Three 100 W motors hang on a carrier plate at the rear of a painting robot's forearm. Three equal supports hold that plate off the arm, and are the motors' main path for heat.

- Gap between the arm's end face and the plate: 51 mm, both faces flat and square to the support.
- On each support's axis the arm has an M5 thread and the 10 mm plate a 5.5 mm hole.
- Motor sockets leave a space of 28 mm diameter round that axis.
- Each support passes about 15 W with a drop of no more than 20 K.
- It also earths the plate to the arm.
- Dry, clean air.
- 900 a year.

Heat sizes this piece. A 20 mm round of 6061 with a 5.5 mm bore has 290 mm² of section. Over 51 mm it conducts 167 × 0.00029 / 0.051 = 0.95 W/K, so 15 W costs 16 K. Steel conducts about a third as well and would miss the limit.

The bore lets one long M5 screw go through plate and support into the arm. It clamps all three together, which also gives good contact for heat and earth. For the same reason the aluminium stays bare.

At 20 mm the support keeps 4 mm clear of the motor sockets. It is turned from bar, drilled and parted off in one chucking, so bore and ends are true to each other.

CAD program (build123d, mm):

```python
"""Pillar."""

from build123d import *

CLEARANCE = {2.5: 2.9, 3: 3.4, 4: 4.5, 5: 5.5, 6: 6.6, 8: 9}  # ISO 273 medium
PILLAR = 51
PILLAR_ROUND = 20


def turned(outside, inside=None, face=Plane.XY):
    """The body between two turned lines, about the normal of a face."""
    inside = inside or [(0, outside[0][1]), (0, outside[-1][1])]
    with BuildPart() as body:
        with BuildSketch(Plane.XZ):
            Polygon(*((d / 2, z) for d, z in outside + inside[::-1]), align=None)
        revolve(axis=Axis.Z)
    return body.part if face is Plane.XY else body.part.moved(face.location)


PILLAR_LINES = [(PILLAR_ROUND, 0), (PILLAR_ROUND, PILLAR)], [(CLEARANCE[5], 0), (CLEARANCE[5], PILLAR)]

result = turned(*PILLAR_LINES)
```
